Low on each long side of an indoor transport vehicle, a panel must keep shoes away from the driven wheel. Heights are from the floor, and x is forward from the vehicle's middle.

- To cover: a 150 mm wheel at x = 0, and its suspension back to x = -195.
- Behind it: the chassis plate's edge at height 130 to 135, and two upright tabs with 5.5 mm holes at x = ±150, height 170. Tabs and plate edge lie in one plane.
- A safety scanner looks out above; nothing may stand higher than 190.
- End covers begin at x = ±273, from height 160 up.
- The vehicle climbs 1:12 ramps, so leave at least 45 mm under the panel.
- It must take a kick of 200 N at its lower edge, and its outside must be smooth.
- 200 a year, for left and right.

A kick at the lower edge bends the panel over the chassis plate, about 80 mm higher. Spread over some 160 mm of width, 200 N makes about 150 MPa in 2 mm sheet. In 1.5 mm it would be 267 MPa, and soft DC01 would keep the dent. So I take 2 mm.

The panel is a flat laser cutting without bends. Turned over, the same piece fits the other side. It runs from x = -272 to 272, 1 mm short of the end covers, and up to 189 mm. The deep part, down to 50 mm, spans x = -215 to 145 and covers wheel and suspension over their whole length. Toward the ends it rises to 120 mm, and the lower corners are rounded by 30 mm.

Two 5 mm holes take clinch studs that point inward through the tabs, so no screw head shows outside. Powder coating finishes it.

CAD program (OpenSCAD, mm):

```openscad
// Skirt. Flat, so that it serves on both sides. Drawn lying down: x is forward, y the height above the floor, z the thickness.

$fn = 96;

SKIRT_T = 2;
SIDE_X = 272;
SLOT_Z = 195;
SLOT_H = 12;
SKIRT_Z = 50;
SKIRT_KNEE_Z = 120;
SKIRT_MID = -35;
SKIRT_HALF = 180;
SKIRT_SLOPE = 56;
STUD_X = 150;  // studs behind the skirts
STUD_Z = 170;
eps = 0.01;

function unit(v) = v / norm(v);

// Arc of radius r that rounds the corner p between its neighbours a and b
function fillet(a, p, b, r) =
    let (
        u = unit(a - p),
        v = unit(b - p),
        half = acos(u * v) / 2,
        inward = unit(u + v),
        centre = p + inward * r / sin(half),
        middle = atan2(-inward.y, -inward.x),
        sweep = sign(cross(p - a, b - p)) * (90 - half),
        steps = ceil((180 - 2 * half) * $fn / 360)
    )
    [for (i = [0 : steps])
        let (angle = middle + sweep * (2 * i / steps - 1))
        centre + r * [cos(angle), sin(angle)]];

module holes(places, d) {
    for (p = places)
        translate([p.x, p.y, -eps])
            cylinder(d = d, h = SKIRT_T + 2 * eps);
}

SKIRT_STUDS = [for (x = [-STUD_X, STUD_X]) [x, STUD_Z]];

top = SLOT_Z - SLOT_H / 2;
left = SKIRT_MID - SKIRT_HALF;
right = SKIRT_MID + SKIRT_HALF;

rear_knee = [-SIDE_X, SKIRT_KNEE_Z];
bottom_left = [left, SKIRT_Z];
bottom_right = [right, SKIRT_Z];
knee = [right + SKIRT_SLOPE, SKIRT_KNEE_Z];
front_knee = [SIDE_X, SKIRT_KNEE_Z];

module side() {
    polygon(concat(
        [[-SIDE_X, top], rear_knee],
        fillet(rear_knee, bottom_left, bottom_right, 30),
        fillet(bottom_left, bottom_right, knee, 30),
        fillet(bottom_right, knee, front_knee, 20),
        [front_knee, [SIDE_X, top]]
    ));
}

difference() {
    linear_extrude(height = SKIRT_T) side();
    holes(SKIRT_STUDS, 5);
}
```
